Carries a robot's tilting tool head and the gears that tilt it. Each kilogram here loads the shoulder at 1.6 m, so mass matters. Datum: the wrist's centre; x forward, y left along the tilt axis.

- Forearm flange at x = -495: spigot 140 x 5, twelve M10 on 201, 8 mm dowel; cables come through its middle.
- Tilt bearings 80 x 110 x 20, cup backs at y = ±98, with 80 x 100 x 7 seals inboard.
- Head: 192 wide; its motor reaches 84 behind the axis. A 200 mm disc at x = 178 to 200 swings with it, up to 134° each way.
- End stops: two buffers, 40 across and 20 high on M8 studs, meet the head at 131°, one each way.
- The gripper's hose and valve lead leave the motor room between the cheeks, through a 22 mm hole. A 20 mm calibration post points forward at y = -111 and ends at x = 137.
- Tilt motor: axis x = -338.9, face y = -92, 130 square, 216 long toward +y, spigot 110, four M8 on 145.
- Gear shafts at x = -243.3 and -124.5 in 54 mm bushes; a 199 mm wheel on the tilt axis, y = -114 to -143, with a groove in its inner face, 132 across and at least 4 deep, that clears the bearing and its seat. The gears run in oil.
- Bending at the flange: 1,460 N m from the payload. Yearly need: 400.

Low mass far out on the arm decides for aluminium A356, at under 40 % of iron's weight. The shape needs two hollow cheeks and a motor room, so it is sand cast with a core in each cheek, then milled.

The cheeks stand 196 mm apart and reach out to ±140. Their floors are mostly 14 mm thick, and a 15 mm rim takes each cover's screws. The right cheek is an oil-tight gear room; at 240 mm outside height it clears the 199 mm wheel by about 5 mm. The left cheek carries cables, and the motor room opens into it, so the motor comes out sideways with that cover off.

Between the cheeks the root ends in a wedge with its tip at x = -154 and slopes of 50°, which leaves the disc room to swing to 134° either way. M10 threads are 23 mm deep, because aluminium needs the length. The two tilt seats are bored in one clamping, so that the taper bearings share one line.

The model, in build123d:

```python
"""Wrist fork."""

import math
from collections import namedtuple
from functools import cache
from build123d import *

DRAFT = math.tan(math.radians(1.5))
LEAD_IN = 0.8
SLOT_REACH = 1  # a dowel that only clocks stands in a slot, which reaches so far each way from it
CUP_PRESS = 0.08  # a taper bearing's seat is so much under its cup
PITCH = {3: 0.5, 4: 0.7, 5: 0.8, 6: 1, 8: 1.25, 10: 1.5, 12: 1.75, 16: 2}
DRILL_POINT = 140
PIN_D, PIN_SUNK = 4, 7  # pins that point at a scale or clock a bush
BUFFER_STUD = 8
BUFFER_AT = 30
Plug = namedtuple("Plug", "d height thread pitch")
MOTOR_PLUG = Plug(28, 16, 23, 1)
Motor = namedtuple("Motor", "square flat cap_flat length cap flange bolt_circle bolt spigot stator rotor shaft socket plug")
ROLL_MOTOR = Motor(130, 80, 76, 250, 52, 12, 145, 8, 110, 108, 62, 30, 150, MOTOR_PLUG)
TILT_MOTOR = ROLL_MOTOR._replace(length=216, socket=112)
MOTOR_CORNER = 25
PILOT_DEPTH = 5
Stage = namedtuple("Stage", "module pinion wheel width shift thinning pressure_angle", defaults=(20,))
FIRST_STAGE = Stage(1.25, 17, 136, 18, 0, 0.05)  # from the tilt motor to the nearer gear shaft
MIDDLE_STAGE = Stage(2.5, 15, 80, 20, 0.3, 0.05)
TILT_STAGE = Stage(3, 18, 65, 29, 0.4, 0.06, 25)
BUSH_D, BUSH_LIP, BUSH_THROW = 54, 1, 0.15
BUSH_FLANGE = (72, 3)
BUSH_CIRCLE = 63
LAY_BEARING = (20, 47, 14)
GEAR_FLOOR = 20
TUBE_SPIGOT_D = 140
TUBE_BOLT_CIRCLE = 201
TILT_BEARING = (80, 110, 20)
SMALL_SEAL = (80, 100, 7)
ROOT_X, ROOT_HALF_H, CHEEK_R, CHEEK_KNEE = -495, 112, 120, -290
CHEEK_IN, FORK_HALF, FORK_RIM = 98, 140, 15
NOSE_X, NOSE_ANGLE, POST_X = -154, 50, 137
MOTOR_5_Y = -92
TILT_BOSS_R, TILT_BOSS_Y = 76, 85
TILT_SEAL_Y, TILT_BEARING_Y, CAGE_ROOM_D = 94, 98, 102  # the bearing's cage runs free between the seal and the cup's shoulder
CUP_RIM_Y, CUP_RIM_D = 114, 124  # the cheek's floor rises round the cup
CHEEK_STEP_X, CHEEK_STEP_Y, CHEEK_STEP_Z, SHAFT_BOSS_R = (-190, -65), -105, 90, 52


def on_x(x, way, y=0, z=0):
    return Plane((x, y, z), x_dir=(0, 1, 0), z_dir=(way, 0, 0))


def on_y(y, way, x=0, z=0):
    return Plane((x, y, z), x_dir=(1, 0, 0), z_dir=(0, way, 0))


def polar(r, angle, about=(0, 0)):
    return about[0] + r * math.cos(math.radians(angle)), about[1] + r * math.sin(math.radians(angle))


def bolt_circle(d, count, start=None):
    start = 180 / count if start is None else start
    return [polar(d / 2, start + 360 * k / count) for k in range(count)]


def centres(stage):
    return stage.module * (stage.pinion + stage.wheel) / 2


def rounded(corners):
    """The circles that round a polygon's corners (x, y, radius), anticlockwise; hollow corners get a negative radius."""
    if sum(a[0] * b[1] - a[1] * b[0] for a, b in zip(corners, [*corners[1:], corners[0]])) < 0:
        corners = corners[::-1]
    circles = []
    for k, corner in enumerate(corners):
        here = Vector(corner[:2])
        come = (here - Vector(corners[k - 1][:2])).normalized()
        go = (Vector(corners[(k + 1) % len(corners)][:2]) - here).normalized()
        r = math.copysign(corner[2], come.cross(go).Z) if len(corner) > 2 else 0
        centre = here + Vector(-come.Y - go.Y, come.X + go.X) * (r / (1 + come.dot(go)))
        circles.append((centre.X, centre.Y, r))
    return circles


def outline(circles, grow=0.0):
    """The face inside a line that runs anticlockwise round circles (x, y, radius), tangent to each."""
    circles = [(Vector(x, y), r + grow) for x, y, r in circles]
    runs = []
    for (a, ra), (b, rb) in zip(circles, [*circles[1:], circles[0]]):
        way = (b - a).normalized().rotate(Axis.Z, math.degrees(math.asin((ra - rb) / (b - a).length)))
        out = Vector(way.Y, -way.X)
        runs.append((a + out * ra, b + out * rb, way))
    edges = []
    for (start, end, way), (onward, _, _) in zip(runs, [*runs[1:], runs[0]]):
        edges.append(Edge.make_line(start, end))
        if (onward - end).length > 1e-6:
            edges.append(Edge.make_tangent_arc(end, way, onward))
    return Face(Wire(edges))


def polygon(corners):
    return outline(rounded(corners))


def oblong(x0, x1, y0, y1, r=0):
    return rounded([(x0, y0, r), (x1, y0, r), (x1, y1, r), (x0, y1, r)])


def turned(profile, plane=Plane.XY, mode=Mode.ADD):
    """Revolves corners (radius, height, edge radius) about the plane's normal."""
    section = Plane(plane.origin, x_dir=plane.x_dir, z_dir=-plane.y_dir) * polygon(profile)
    revolve(section, Axis(plane.origin, plane.z_dir), mode=mode)


def ring(inner_d, outer_d, z0, z1, plane=Plane.XY, mode=Mode.ADD):
    turned([(inner_d / 2, z0), (outer_d / 2, z0), (outer_d / 2, z1), (inner_d / 2, z1)], plane, mode)


def prism(face, plane, z0, z1, mode=Mode.ADD):
    extrude(plane.offset(z0) * face, amount=z1 - z0, dir=plane.z_dir, mode=mode)


def tapered(circles, plane, levels, mode=Mode.ADD):
    """Lofts an outline through levels (height, how far it has grown)."""
    loft([plane.offset(z) * outline(circles, grow) for z, grow in levels], ruled=True, mode=mode)


Holes = namedtuple("Holes", "face points d depth through pitch seat reamed point", defaults=(True, 0, None, False, DRILL_POINT))
Bore = namedtuple("Bore", "face d depth lead_in island", defaults=(LEAD_IN, 0))
Recess = namedtuple("Recess", "face width corner height")
Slot = namedtuple("Slot", "face width depth")  # along the face's x


def tapped(face, points, d, depth, through=False, seat=None):
    return Holes(face, points, d, depth, through, PITCH[d], seat)


def reamed(face, points, d, depth, through=False):
    return Holes(face, points, d, depth, through, reamed=True)


def pin_hole(face, at=(0, 0), sunk=PIN_SUNK):
    return reamed(face, [at], PIN_D, sunk + 0.5)


def motor_bolts(motor):
    return bolt_circle(motor.bolt_circle, 4)


def motor_seat(face, motor, height):
    return Recess(face, motor.square + 3, MOTOR_CORNER + 1.5, height)


def bush_seat(name, mouth, throw, play=0):
    """The seat of an eccentric bush, the room for its flange and the hole for its pin. The mouth lies on the shaft's axis."""
    face = Plane(mouth.origin - Vector(throw) * BUSH_THROW, x_dir=throw, z_dir=mouth.z_dir)
    sunk = BUSH_FLANGE[1] + 0.2 + play
    return {
        f"{name}_flange": Bore(face, BUSH_FLANGE[0] + 1, sunk, 0),
        f"{name}_bush": Bore(face.offset(-sunk), BUSH_D, LAY_BEARING[2] + BUSH_LIP + play - sunk, 0.5),
        f"{name}_pin": pin_hole(face.offset(-sunk), (-BUSH_CIRCLE / 2, 0)),
    }


def drilled(holes):
    """Diameter and full depth of the drill that goes before a tap or reamer."""
    if holes.pitch:
        return round((holes.d - holes.pitch) * 20) / 20, holes.depth + (0 if holes.through else 3 * holes.pitch)
    if holes.reamed:
        return round((holes.d - 0.15) * 20) / 20, holes.depth + (0 if holes.through else 1)
    return holes.d, holes.depth


def point_length(d, angle=DRILL_POINT):
    return d / 2 / math.tan(math.radians(angle / 2))


def hole_shape(holes):
    d, depth = drilled(holes)
    wall = [(holes.d / 2, 0), (holes.d / 2, -depth)]
    if holes.pitch and not holes.through:
        wall[1:] = [(holes.d / 2, -holes.depth), (d / 2, -holes.depth), (d / 2, -depth)]
    mouth = [(0, holes.seat[1]), (holes.seat[0] / 2, holes.seat[1]), (holes.seat[0] / 2, 0)] if holes.seat else [(0, 0)]
    with BuildPart() as hole:
        turned([*mouth, *wall, (0, -depth - (0 if holes.through else point_length(d, holes.point)))])
    return hole.part


def slot_outline(slot):
    return outline([(x, 0, slot.width / 2) for x in (-SLOT_REACH, SLOT_REACH)])


def cut(*features):
    """Takes holes, bores, slots and recesses out of the piece that is being built."""
    for f in features:
        if isinstance(f, Holes):
            hole = hole_shape(f)
            add([f.face.location * Pos(*p) * hole for p in f.points], mode=Mode.SUBTRACT)
        elif isinstance(f, Bore):
            mouth = [(f.d / 2 + f.lead_in, 0), (f.d / 2, -f.lead_in)] if f.lead_in else [(f.d / 2, 0)]
            turned([(f.island / 2, 0), *mouth, (f.d / 2, -f.depth), (f.island / 2, -f.depth)], f.face, Mode.SUBTRACT)
        elif isinstance(f, Slot):
            prism(slot_outline(f), f.face, -f.depth, 0, Mode.SUBTRACT)
        else:
            half = f.width / 2
            prism(outline(oblong(-half, half, -half, half, f.corner)), f.face, 0, f.height, Mode.SUBTRACT)


TILT_SHAFT_X = -centres(TILT_STAGE)
LAY_5_X = TILT_SHAFT_X - centres(MIDDLE_STAGE)
MOTOR_5_X = LAY_5_X - centres(FIRST_STAGE)
MOTOR_5_FACE = on_y(MOTOR_5_Y, 1, MOTOR_5_X)
THROW_5 = (-1, 0, 0)
CHEEK_FLOOR = GEAR_FLOOR - MOTOR_5_Y
CHEEK_TAIL_R = 40
CHEEK = [(0, 0, CHEEK_R), (CHEEK_KNEE, CHEEK_R - 100, 100), (ROOT_X + CHEEK_TAIL_R, ROOT_HALF_H - CHEEK_TAIL_R, CHEEK_TAIL_R),
         (ROOT_X + CHEEK_TAIL_R, CHEEK_TAIL_R - ROOT_HALF_H, CHEEK_TAIL_R), (CHEEK_KNEE, 100 - CHEEK_R, 100)]
CHEEK_LINE = CHEEK_R - FORK_RIM / 2 - 0.5
CHEEK_BOLTS = [(x, side * z) for side in (1, -1) for x, z in (polar(CHEEK_LINE, 35), (-25, CHEEK_LINE), (-155, CHEEK_LINE), (-285, CHEEK_LINE), (-445, CHEEK_LINE - 8), (ROOT_X + 8, 55))]
CHEEK_DOWELS = [(-90, CHEEK_LINE), (-90, -CHEEK_LINE)]
WRIST_BOLTS = bolt_circle(TUBE_BOLT_CIRCLE, 12)
ROOT_BORE, HOSE_HOLE_AT = 100, (66, -60)


def nose_face(side):
    """One slope of the wedge between the cheeks; x runs up it from the tip."""
    return Plane((NOSE_X, 0, 0), x_dir=(-polar(1, NOSE_ANGLE)[0], 0, side * polar(1, NOSE_ANGLE)[1]), z_dir=(polar(1, NOSE_ANGLE)[1], 0, side * polar(1, NOSE_ANGLE)[0]))


def cheek_cuts(name, side):
    return {
        f"{name}_bearing": Bore(on_y(side * CUP_RIM_Y, side), TILT_BEARING[1] - CUP_PRESS, CUP_RIM_Y - TILT_BEARING_Y, 1),
        f"{name}_cage": Bore(on_y(side * TILT_BEARING_Y, side), CAGE_ROOM_D, TILT_BEARING_Y - TILT_SEAL_Y, 0),
        f"{name}_seal": Bore(on_y(side * TILT_SEAL_Y, side), SMALL_SEAL[1], TILT_SEAL_Y - TILT_BOSS_Y + 1, 0.5),
        f"{name}_cover": tapped(on_y(side * FORK_HALF, side), CHEEK_BOLTS, 6, 14),
    }


FORK_CUTS = dict(
    **cheek_cuts("gear", -1),
    **cheek_cuts("cable", 1),
    dowels=reamed(on_y(-FORK_HALF, -1), CHEEK_DOWELS, 6, 8),
    **bush_seat("lay", on_y(-CHEEK_FLOOR, -1, LAY_5_X), THROW_5),
    **bush_seat("shaft", on_y(-CHEEK_FLOOR, -1, TILT_SHAFT_X), THROW_5),
    pilot_5=Bore(MOTOR_5_FACE, TILT_MOTOR.spigot, GEAR_FLOOR),
    motor_5=tapped(on_y(-CHEEK_FLOOR, -1, MOTOR_5_X), motor_bolts(TILT_MOTOR), 8, GEAR_FLOOR, True),
    face_5=motor_seat(MOTOR_5_FACE, TILT_MOTOR, 3),
    pilot=Bore(on_x(ROOT_X, -1), TUBE_SPIGOT_D, PILOT_DEPTH + 1),
    drains=Holes(on_x(NOSE_X, 1), [(y, 0) for y in (-36, -12, 12, 36)], 8, 40),
    tube=tapped(on_x(ROOT_X, -1), WRIST_BOLTS, 10, 23),
    dowel=reamed(on_x(ROOT_X, -1), [(TUBE_BOLT_CIRCLE / 2, 0)], 8, 10),
    upper_buffer=tapped(nose_face(1), [(BUFFER_AT, 0)], BUFFER_STUD, 12),
    hose=Holes(nose_face(-1), [HOSE_HOLE_AT], 22, 24),
    lower_buffer=tapped(nose_face(-1), [(BUFFER_AT, 0)], BUFFER_STUD, 12),
)


@cache
def fork_skin(stock=0):
    rise = (CHEEK_R - ROOT_HALF_H) / (CHEEK_KNEE - ROOT_X - CHEEK_TAIL_R)
    tail = ROOT_HALF_H - rise * (CHEEK_TAIL_R + stock) + 1
    side_view = [*CHEEK[:2], (ROOT_X - stock, tail, 0), (ROOT_X - stock, -tail, 0), CHEEK[-1]]
    with BuildPart() as gap:  # where the tilt housing swings
        back, high = polar(200, 180 - NOSE_ANGLE, (NOSE_X, 0))
        prism(polygon([(NOSE_X, 0, 8), (back, -high), (200, -high), (200, high), (back, high)]), Plane.XZ, -FORK_HALF, FORK_HALF)
        prism(polygon([(side * (CHEEK_IN + abs(z) * DRAFT), side * z) for side in (1, -1) for z in (-140, 0, 140)]), Plane.YZ, ROOT_X, 300, Mode.INTERSECT)
        for side, x, r, y in ((1, 0, TILT_BOSS_R, TILT_BOSS_Y), (-1, 0, TILT_BOSS_R, TILT_BOSS_Y), (-1, TILT_SHAFT_X, SHAFT_BOSS_R, CHEEK_IN - 9)):
            turned([(0, y - 1), (6, y - 1), (r - 3, y + 2, 3), (r + 2, CHEEK_IN + 8), (0, CHEEK_IN + 8)], on_y(0, side, x), Mode.SUBTRACT)
    with BuildPart() as fork:
        prism(outline(side_view), Plane.XZ, -FORK_HALF - stock, FORK_HALF + stock)
        add(gap.part, mode=Mode.SUBTRACT)
        for side in (1, -1):  # the gear cheek's inner face steps back above and below the gears
            tapered(oblong(*CHEEK_STEP_X, CHEEK_STEP_Y, 0, 4), Plane.XY, [(side * CHEEK_STEP_Z, 0), (side * (CHEEK_STEP_Z + 40), 40 * DRAFT)], Mode.SUBTRACT)
        turned([(0, CHEEK_R - 12), (12, CHEEK_R - 12), (12, CHEEK_R + 5), (10, CHEEK_R + 7), (10, POST_X, 4), (0, POST_X)], on_x(0, 1, -CHEEK_IN - 13))  # calibration post
    return fork.part


@cache
def cheek_room(side):
    with BuildPart() as room:
        tapered(CHEEK, on_y(0, side), [(CHEEK_FLOOR, -FORK_RIM - 2.5), (CHEEK_FLOOR + 2, (CHEEK_FLOOR + 2 - FORK_HALF) * DRAFT - FORK_RIM), (FORK_HALF + 20, 20 * DRAFT - FORK_RIM)])
        turned([(0, CHEEK_FLOOR), (CUP_RIM_D / 2 + 1, CHEEK_FLOOR), (CUP_RIM_D / 2, CUP_RIM_Y), (0, CUP_RIM_Y)], on_y(0, side), Mode.SUBTRACT)
    return room.part


@cache
def root_room():
    """The room for the tilt motor; it opens into the cable cheek."""
    high, tip = ROOT_HALF_H - FORK_RIM - 4, NOSE_X - 26
    knee = tip - high / math.tan(math.radians(NOSE_ANGLE))
    shape = rounded([(tip, 0, 14), (knee, high, 20), (ROOT_X + 33, high, 30), (ROOT_X + 33, -high, 30), (knee, -high, 20)])
    with BuildPart() as room:
        tapered(shape, on_y(0, 1), [(MOTOR_5_Y + 3, -9), (MOTOR_5_Y + 8, -4), (FORK_HALF, 0)])
        ring(0, ROOT_BORE, ROOT_X - 20, ROOT_X + 50, Plane.YZ)
    return room.part


with BuildPart() as fork:
    add(fork_skin())
    for room in (cheek_room(-1), cheek_room(1), root_room()):
        add(room, mode=Mode.SUBTRACT)
    cut(*FORK_CUTS.values())

result = fork.part
```
